Two coil springs stand end to end around a damper and need a piece between them that keeps them in line. Take the main spring's end face as datum, positive away from the damper body. The main spring lies on the negative side, 106 mm outside and 83 mm inside. The tender spring lies on the positive side, 96 mm outside and 74 mm inside.

The springs press on the piece with up to 6.8 kN. As they close, it travels onto a zinc-plated steel tube 50 mm in diameter and slides along it. The tube's end narrows to 46 mm. When extended, the piece is clear of the tube and may come back several millimetres off centre. Mud and grit are normal, and nobody will grease it. Nothing may stand out beyond the main spring. We need 20,000 a year.

The piece must carry squeeze, centre two different springs and find its way back onto a tube. I mould it, which brings all the rims in one shot. The material is unfilled acetal, which slides dry, is far gentler on zinc and easily carries the 4 MPa worked out below. 30% glass-filled nylon is wrong for the hub: the glass is harder than zinc and, running dry, scours the plating until the tube rusts. Acetal shrinks by about 2%, so the toolmaker cuts the cavity that much larger; the model below gives the finished sizes. Grit will still scratch the plating.

A 4 mm web, 100 mm across, lies between the end coils. They overlap from 83 to 96 mm, about 1,830 mm², so 6.8 kN gives about 4 MPa on full contact. Rims 7 mm high locate the springs: 81.4 mm across for the main and 72.4 mm for the tender, each with 0.8 mm of play a side.

The hub has a 51 mm bore, 0.5 mm clear of the tube a side, and guides over 12 mm. Toward the body it opens in a 10 mm long funnel to 59 mm. Against the tube's 46 mm end, that catches an offset of 6.5 mm. All walls draw along the axis, with draft on the rims and hub.

The model, in FreeCAD:

```python
"""Divider, moulded in unfilled acetal. Sizes are those of the finished part, after shrinkage."""

import math
import FreeCAD as App
import Part
from FreeCAD import Vector

EDGE = 0.5
DRAFT = 3
MAIN = (11.5, 106, 6.25, 4)
TENDER = (11, 96, 3.25, 1.8)
DIVIDER_D, DIVIDER_T, DIVIDER_LIP, DIVIDER_WALL = 100, 4, 7, 2.5  # centres one spring on the other
SLIDER_BORE, SLIDER_L, SLIDER_WALL, FUNNEL_D, FUNNEL_L = 51, 8, 3.5, 59, 10  # its hub rides on the body under load
SPRING_PLAY = 1.6
MAIN_PILOT, TENDER_PILOT = (outer - 2 * wire - SPRING_PLAY for wire, outer, _, _ in (MAIN, TENDER))
SLOPE = math.tan(math.radians(DRAFT))


def half_section(*points):
    """Half section through (diameter, z) points."""
    corners = [Vector(d / 2, 0, z) for d, z in points]
    return Part.Face(Part.makePolygon(corners + corners[:1]))


def circles(body, *diameters):
    return [e for e in body.Edges if isinstance(e.Curve, Part.Circle)
            and any(abs(2 * e.Curve.Radius - d) < 0.01 for d in diameters)]


lean, top, end, hub = SLOPE * DIVIDER_LIP, DIVIDER_T + DIVIDER_LIP, DIVIDER_T + SLIDER_L, SLIDER_BORE + 2 * SLIDER_WALL
main, tender, mouth = MAIN_PILOT - 2 * DIVIDER_WALL, TENDER_PILOT - 2 * DIVIDER_WALL, FUNNEL_D + DIVIDER_WALL
divider = half_section(
    (SLIDER_BORE, 0), (FUNNEL_D, -FUNNEL_L), (mouth, -FUNNEL_L), (mouth + lean, 0),
    (main, 0), (main + lean, -DIVIDER_LIP), (MAIN_PILOT - lean, -DIVIDER_LIP), (MAIN_PILOT, 0),
    (DIVIDER_D, 0), (DIVIDER_D - lean / 4, DIVIDER_T),
    (TENDER_PILOT, DIVIDER_T), (TENDER_PILOT - lean, top), (tender + lean, top), (tender, DIVIDER_T),
    (hub, DIVIDER_T), (hub - lean, end), (SLIDER_BORE + lean, end),
).revolve(Vector(0, 0, 0), Vector(0, 0, 1), 360)
divider = divider.makeFillet(EDGE, circles(divider, mouth + lean, main, MAIN_PILOT, TENDER_PILOT, tender, hub))

result = divider
Part.show(result)
```
